- 300 a year: the long, low skirting on the left of a laser cutting machine. It hides the bed's sill.
- Datum: x outward from the machine's centre, y from the door face, z from the floor.
- Front and rear plinths, with their outer face at x 1000, end at y 375 and begin again at y 4255.
- Above: the side panel's bottom flange, underside at z 215. Over that flange is a 5 mm rail with M5 threads at x 978 and y 425, 1185, 1945, 2705, 3465 and 4225. The threads may stray 2.5 along the bed.
- Bed: outer face at x 958.
- Four slag trays are pulled out to the left beneath it. Their highest edge is at z 95.
- It carries only itself. Grinding dust, and trays handled every day.

The trays come out underneath, so the plinth hangs from above and has no foot. It is one angle of 2 mm DC01, laser-cut, bent once and powder-coated, 3878 long. That leaves a seam of 1 to the plinths at front and rear.

The face stands at x 1000, in line with its neighbours, and reaches down to z 105. Trays pass 10 below it. The top flange is 38 deep and lies under the side panel's flange, so the same six M5 screws clamp both to the rail. Their heads are underneath, out of sight.

The rail is part of a welded bed, and its threads won't be exact. Round holes would then fight the screws, so the flange has slots of 10 x 5.8 along the bed. An M5 screw gets 2.5 each way, and the plinth can be slid to an even seam before it is tightened.

The face has no holes. Nothing is screwed to it or led through it, and for coating the plinth hangs by its slots. Holes would only let dust through a face that is there to hide the sill. Cut edges are brushed before coating, since hands come near them at the trays.

The part in build123d (millimetres):

```python
"""Left plinth.

Drawn with x outward, then mirrored to the machine's left: the finished piece lies at negative x.
"""

from build123d import *

def inset(span, by):
    return (span[0] + by, span[1] - by)


SKIN_X = 1025  # half the width
SKIN_Z = (215, 620)  # side panels
SHEET = 2  # covers; free cut edges on the outside are brushed or tumbled 0.2 to 0.5, and drawn square
SEAM = 1  # gap between neighbouring panels; the sides are parted at both steps
SETBACK = 25  # of the plinth
PLINTH_Z = 105
CABINET_Y = 375
REAR_Y = 4255  # where the rear cover begins
BED_X = 958  # outer faces of girders, posts and feet
BED_Y = (CABINET_Y, 4360)
TUBE = 100
BAY = 760
FRAMES = [BED_Y[0] + TUBE / 2 + BAY * k for k in range(6)]
PANEL_RAIL = (40, 5)
PANEL_SCREW_X = BED_X + PANEL_RAIL[0] / 2
PANEL_SLOT = (10, 5.8)  # in side panels and plinths, ISO 273 coarse for M5: the rails' threads may stray 2.5 each way along the bed
UP = (0, 0, 1)
RIGHT = (1, 0, 0)
REAR = (0, 1, 0)
CUT = Mode.SUBTRACT


def profile(axis, at, points):
    plane = {"X": Plane.YZ.offset(at), "Y": Plane.XZ.offset(-at), "Z": Plane.XY.offset(at)}[axis]
    with BuildSketch(plane) as sketch:
        with BuildLine():
            Polyline(*[p[:2] for p in points], close=True)
        make_face()
        for u, v, radius in (p for p in points if len(p) == 3):
            fillet(sketch.vertices().sort_by_distance((u, v, 0))[0], radius)
    return sketch.sketch


def prism(axis, points, span, mode=Mode.ADD):
    extrude(profile(axis, min(span), points), amount=max(span) - min(span), dir={"X": RIGHT, "Y": REAR, "Z": UP}[axis], mode=mode)


def beside(path, by):
    """The path moved to its left."""
    normals = [Vector(a[1] - b[1], b[0] - a[0]).normalized() for a, b in zip(path, path[1:])]
    mitres = [(m + n) / (1 + m.dot(n)) for m, n in zip(normals[:1] + normals, normals + normals[-1:])]
    return [(p[0] + by * m.X, p[1] + by * m.Y) for p, m in zip(path, mitres)]


def folded(axis, path, span, t=SHEET):
    """Bent sheet that lies to the left of the path. Bends have an inner radius of t, unless the corner gives its outer one."""
    near, far = [p[:2] for p in path], beside(path, t)
    for k, (a, b, c) in enumerate(zip(path, path[1:], path[2:]), 1):
        outer = b[2] if len(b) == 3 else 2 * t
        turns_left = (b[0] - a[0]) * (c[1] - b[1]) > (b[1] - a[1]) * (c[0] - b[0])
        near[k] += (outer if turns_left else outer - t,)
        far[k] += (outer - t if turns_left else outer,)
    prism(axis, near + far[::-1], span)


def rail_slots(low):
    """A slot at each frame, in the flange whose underside is at this height. The piece is slid to an even seam and then tightened."""
    with BuildSketch(Plane.XY.offset(low)) as slots, Locations(*[(PANEL_SCREW_X, y) for y in FRAMES]):
        SlotOverall(*PANEL_SLOT, rotation=90)
    extrude(slots.sketch, amount=SHEET, mode=CUT)


right = False

face = SKIN_X - SETBACK
with BuildPart() as plinth:
    folded("Y", [(face, PLINTH_Z), (face, SKIN_Z[0]), (BED_X + 4, SKIN_Z[0])], inset((CABINET_Y, REAR_Y), SEAM))
    rail_slots(SKIN_Z[0] - SHEET)
    if not right:
        mirror(about=Plane.YZ, mode=Mode.REPLACE)

result = plinth.part
```
